- One of two parallel arms that carry a crawler's track and keep it level as it spreads to the pipe wall.
- Datum: the root pin.
- Root: 8 mm pin in a fork 18 mm wide, whose floor lies 13.6 mm below the pin.
- Outer end: 8 mm pin at 122 mm, between two plates 28 mm apart. The track's moving belt passes 14 mm beyond this pin.
- Both pins turn in polymer bushes, 10 mm outside.
- Swing: from 17 to 60 degrees from upright, forward. Behind the root pin a housing's upright face stands 12 mm off, and from 18 mm above the pin its rim stands only 7 mm off.
- Load: up to 1,800 N along the arm, and 200 N sideways at the outer pin.
- Works in silty water and knocks against rusty scale.
- Sixty a year.

Two gaps of different width set the shape. The body is 17.6 mm thick for the 18 mm fork. At the outer end, slim collars of 13 mm diameter widen it to 27.6 mm, so the arm is located between the track's plates and its bush can be 25 mm long.

The root eye has an 11 mm radius, inside the fork's 13.6 and 1 mm short of the housing's face. At 17 degrees the arm's back clears the housing's rim by 1 mm too, so the arm can't grow wider there. The arm tapers to 8 mm at the outer eye, which leaves 6 mm to the belt.

Stress in the arm is low. Sideways, 200 × 122 N mm on the root section beside the bore gives 24,400 / 620 = 39 MPa. Along the arm, the outer bush carries 1,800 / (8 × 25) = 9 MPa. The root bush is worse off: it is shorter and also holds the sideways moment. At its ends it sees 1,800 / (8 × 17.6) + 6 × 24,400 / (8 × 17.6²) = 13 + 59 = 72 MPa, so it must be of a polymer rated for at least 80 MPa at rest. Aluminium would also be strong enough. I accept the mass of 304 because scale will scrape this arm, and 304 has no coating to lose.

It is milled from bar on both sides, with both bores chamfered for pressing in the bushes.

The model, in CadQuery:

```python
"""Follower arm."""

import math
import cadquery as cq

LEAD_IN = 0.4
PLATE_GAP = 28
ARM_L, ARM_W, EYE_R, TIP_R, TAPER_AT = 122, 17.6, 11, 8, 96
ARM_COLLAR_D, ARM_COLLAR_W = 13, PLATE_GAP - 0.4


def sin(angle):
    return math.sin(math.radians(angle))


def cos(angle):
    return math.cos(math.radians(angle))


slant = math.degrees(math.atan2(ARM_L - TAPER_AT, -EYE_R) - math.asin(TIP_R / math.hypot(EYE_R, ARM_L - TAPER_AT))) - 90
x, y = TIP_R * cos(slant), ARM_L + TIP_R * sin(slant)

link = (
    cq.Workplane("XY")
    .moveTo(-EYE_R, 0)
    .threePointArc((0, -EYE_R), (EYE_R, 0))
    .lineTo(EYE_R, TAPER_AT)
    .lineTo(x, y)
    .threePointArc((0, ARM_L + TIP_R), (-x, y))
    .lineTo(-EYE_R, TAPER_AT)
    .close()
    .extrude(ARM_W / 2, both=True)
)
collar = cq.Workplane("XY").center(0, ARM_L).circle(ARM_COLLAR_D / 2).extrude(ARM_COLLAR_W / 2, both=True)
link = link.union(collar)

for station, width in ((0, ARM_W), (ARM_L, ARM_COLLAR_W)):
    link = (
        link.copyWorkplane(cq.Workplane("XY", origin=(0, station, width / 2)))
        .pushPoints([(0, 0)])
        .cskHole(10, 10 + 2 * LEAD_IN, 90)
    )

result = link
```
